A toothed belt, 3 mm HTD pitch and 6 mm wide, turns the input of a robot's wrist reducer at up to 4,000 rpm and 1 N m. This part sits on that input, a hollow steel hub of 22 mm diameter with a flat 10.5 mm from its axis. The motor's pulley, 156 mm away, has 36 teeth and a rim, 1 mm thick, on its inner side only; the ratio is 1:1 and the belt 420 mm long. The forearm's wall ends 1 mm inside the belt drive's 8 mm of width, and another pulley turns 1 mm outside it. One per robot makes 400 a year.

For 1:1 the wheel needs 36 teeth, which at 3 mm pitch gives an outside diameter of 33.6 mm. The belt pulls only 1 / 0.0172 = 58 N, so plain aluminium carries it. The wheel is turned on a stub, its grooves are milled there, and the stub is then faced off. One 38 mm rim, on the outer side, is enough: the motor's pulley guards the inner side, and together they hold the belt. This rim is only 0.5 mm thick, and the grooves run up to it. At 1 mm, like the motor's, it would leave 8 - 1 - 1 = 6 mm between the two, just the belt's own width, and the belt would rub on both; 8 - 1 - 0.5 = 6.5 mm gives it 0.5 mm of side play. The whole wheel is 8 mm wide. Its bore is 22.02 mm and leaves 4.6 mm of metal under the grooves. An M3 thread runs in from the bottom of one groove, and a 5 mm set screw on the hub's flat ends at radius 15.5, just below the groove's floor at 15.6, clear of the belt.

The model, in FreeCAD:

```python
"""Bend pulley."""

import math
import FreeCAD as App
import Part
from FreeCAD import Vector

BELT_PITCH = 3
PULLEY_TEETH = 36
PULLEY_D, PULLEY_W, PULLEY_RIM, GROOVE_D, GROOVE_H = round(BELT_PITCH * PULLEY_TEETH / math.pi - 0.76, 1), 8, 38, 2, 1.2
PULLEY_GROOVES = PULLEY_D / 2 - GROOVE_H + GROOVE_D / 2
RIM_T = 0.5                         # half the motor pulley's, so that the belt has side play between the two rims
PULLEY_OUT = [(PULLEY_RIM, 0), (PULLEY_RIM, RIM_T), (PULLEY_D, RIM_T), (PULLEY_D, PULLEY_W)]


def slip_bore(d, length, size=0.3):
    """The outline (diameter, z) of a bore with a chamfer on both ends."""
    d += 0.02
    return [(d + 2 * size, 0), (d, size), (d, length - size), (d + 2 * size, length)]


BEND_SHAFT = 22


def lathe(outside, inside):
    """A round piece about the z axis."""
    points = [Vector(d / 2, 0, z) for d, z in (*outside, *inside[::-1])]
    section = Part.Face(Part.makePolygon([*points, points[0]]))
    return section.revolve(Vector(0, 0, 0), Vector(0, 0, 1), 360)


hole = BEND_SHAFT

wheel = lathe(PULLEY_OUT, slip_bore(hole, PULLEY_W))

# belt grooves, round at the bottom and open to the outside
r = GROOVE_D / 2
start, end = PULLEY_GROOVES, PULLEY_GROOVES + GROOVE_D
bottom = Part.Arc(Vector(start, r, RIM_T), Vector(start - r, 0, RIM_T), Vector(start, -r, RIM_T))
sides = Part.makePolygon([
    Vector(start, -r, RIM_T),
    Vector(end, -r, RIM_T),
    Vector(end, r, RIM_T),
    Vector(start, r, RIM_T),
])
groove = Part.Face(Part.Wire([bottom.toShape(), *sides.Edges])).extrude(Vector(0, 0, PULLEY_W))
grooves = [groove.rotated(Vector(0, 0, 0), Vector(0, 0, 1), i * 360 / PULLEY_TEETH) for i in range(PULLEY_TEETH)]
wheel = wheel.cut(grooves).removeSplitter()

# radial hole, tapped through into the bore
tap_d, tap_depth = 3, (PULLEY_D - hole) / 2 + 1.5
tap = Part.makeCylinder(tap_d / 2, tap_depth + 1, Vector(PULLEY_D / 2 - tap_depth, 0, (PULLEY_W + 1) / 2), Vector(1, 0, 0))
wheel = wheel.cut(tap).removeSplitter()

result = wheel
Part.show(result)
```
